Basket stacks wait on low pipe hoops that stand on the factory floor. Design the foot under each hoop leg.

The leg is an upright pipe, 102 mm outside and 92 mm inside, joined centrally to your part. The hoop's top is 386 mm above the floor, and the pipe is cut for a foot 10 mm high. Fixing to the concrete is by M12 anchors.

A stack weighs 300 kg and normally rests on four legs, but if set down askew it may land on one: 3 kN. A passing vehicle may also knock the hoop sideways with 1 kN at the top, shared by its two feet. The floor is hosed every day. We make 80 feet a year.

The sideways knock decides the layout, because the weight merely presses the foot onto the floor. Half of 1 kN at 386 mm gives each foot about 190 N m.

A round plate, 200 mm across and laser-cut from 10 mm 304, takes four anchors on a 160 mm circle. They form a square with 113 mm sides, so two anchors resist the knock with about 190 / 0.113 / 2 = 0.8 kN each, little for an M12. The four-way pattern works equally in both main directions.

The 13.5 mm holes start 22 mm outside the pipe. That leaves room for the weld, a washer and a socket.

A 51 mm hole in the middle opens into the pipe. Without it, a foot on each leg would close the hoop completely and trap hot air during welding. The edge is round and has no corners to catch a boot or a mop.

The model, in CadQuery:

```python
"""Hoop foot."""

import cadquery as cq

CLEAR = {5: 5.5, 6: 6.6, 8: 9, 10: 11, 12: 13.5, 14: 16, 16: 17.5}  # ISO 273, medium; M14 is 0.5 wider
SKID_T = 10
HOOP_D = 102
HOOP_FOOT_D, HOOP_FOOT_T, HOOP_ANCHORS = 200, SKID_T, 160

foot = (
    cq.Workplane("XY")
    .circle(HOOP_FOOT_D / 2)
    .extrude(HOOP_FOOT_T)
    .faces(">Z")
    .workplane(origin=(0, 0, HOOP_FOOT_T))
    .hole(HOOP_D / 2)
    .polarArray(HOOP_ANCHORS / 2, 45, 360, 4)
    .hole(CLEAR[12])
)

result = foot
```
